Two of these arms, one each side, join an aerator's frame to its hitch. Positions: x from the machine's centre plane, y forward from the axis of its spiked stars.

- Rear: bolts to upright bracket faces at x = 194 mm, with M8 bolts across at y = -86 and 86.
- Front: hitch plates lie on the arm's top and underside, with upright M8 bolts at x = 11 mm, y = 678 and 708. The upper plate steps up at y = 738.
- The two arms meet at the centre plane in front and must be drawn together there.
- Stars of 100 mm radius turn at x = 146 and 244 mm. At its lowest setting the arm hangs between them.
- Load per arm, at the hitch pin (y = 786): 215 N pull, 85 N up, 120 N sideways.
- The bolts must clamp hard without crushing the arm.
- Outdoors. 20,000 arms a year.

Square tube gives flat faces for brackets and plates. I take 22 × 22 × 1.5 mm in S235, bent, drilled and powder coated. At the front bracket it sees 85 × 700 / 730 = 82 MPa; the side load bends it less.

The rear straight runs at x = 205 mm, between the stars. Two 29° bends bring the front straight to x = 11 mm, where the arms touch along the centre plane. The bend radius is 66 mm, three tube depths, and every hole lies on a straight.

Each M8 bolt has a 9 mm hole in one wall and a 12.5 mm hole in the other. A sleeve goes in through the larger one and seats inside the far wall, so the bolt clamps solid steel. Two 6.6 mm cross holes take the M6 screws that draw the arms together. Turned over, the same arm fits the other side, so there is one part to make.

CAD program (CadQuery, mm):

```python
"""Tow arm. The right arm; turned over, it is the left one. Its front straight lies along the y axis."""

from math import cos, radians, sin, tan
import cadquery as cq

M6_HOLE = 6.6
M8_HOLE = 9
TUBE, TUBE_WALL, TUBE_CORNER = 22, 1.5, 3
TUBE_BEND_R = 3 * TUBE
TOW_X = 205
TOW_ANGLE = 29
TOW_REAR_Y, TOW_KNEE_Y, TOW_TIP_Y = -105, 152, 738
TOW_OFFSET = TOW_X - TUBE / 2
TOW_NECK_Y = TOW_KNEE_Y + TOW_OFFSET / tan(radians(TOW_ANGLE))
CROSS_BOLT_YS, HITCH_BOLT_YS = (565, 725), (678, 708)  # the M6 cross screws only draw the arms together, and are set snug
CRUSH_HOLE = 12.5
BRACKET_Y = 86
SIDES = (-1, 1)

# each bend starts and ends this far from its corner
bend = TUBE_BEND_R * tan(radians(TOW_ANGLE / 2))
bend_x, bend_y = bend * sin(radians(TOW_ANGLE)), bend * cos(radians(TOW_ANGLE))

path = (
    cq.Workplane("XY")
    .moveTo(TOW_OFFSET, TOW_REAR_Y)
    .lineTo(TOW_OFFSET, TOW_KNEE_Y - bend)
    .tangentArcPoint((TOW_OFFSET - bend_x, TOW_KNEE_Y + bend_y), relative=False)
    .lineTo(bend_x, TOW_NECK_Y - bend_y)
    .tangentArcPoint((0, TOW_NECK_Y + bend), relative=False)
    .lineTo(0, TOW_TIP_Y)
)

bore = (
    cq.Sketch()
    .rect(TUBE - 2 * TUBE_WALL, TUBE - 2 * TUBE_WALL)
    .vertices()
    .fillet(TUBE_CORNER - TUBE_WALL)
    .reset()
)
section = cq.Sketch().rect(TUBE, TUBE).vertices().fillet(TUBE_CORNER).reset().face(bore, mode="s")

arm = cq.Workplane("XZ", origin=(TOW_OFFSET, TOW_REAR_Y, 0)).placeSketch(section).sweep(path)

# M8 holes, opened up to CRUSH_HOLE in one wall
bracket_holes = cq.Workplane("YZ", origin=(TOW_OFFSET, 0, 0)).pushPoints([(e * BRACKET_Y, 0) for e in SIDES])
hitch_holes = cq.Workplane("XY").pushPoints([(0, y) for y in HITCH_BOLT_YS])
for holes in (bracket_holes, hitch_holes):
    arm = arm.cut(holes.circle(M8_HOLE / 2).extrude(TUBE, both=True, combine=False))
    arm = arm.cut(holes.circle(CRUSH_HOLE / 2).extrude(TUBE, combine=False))

cross_holes = (
    cq.Workplane("YZ")
    .pushPoints([(y, 0) for y in CROSS_BOLT_YS])
    .circle(M6_HOLE / 2)
    .extrude(TUBE, both=True)
)
arm = arm.cut(cross_holes)

result = arm
```
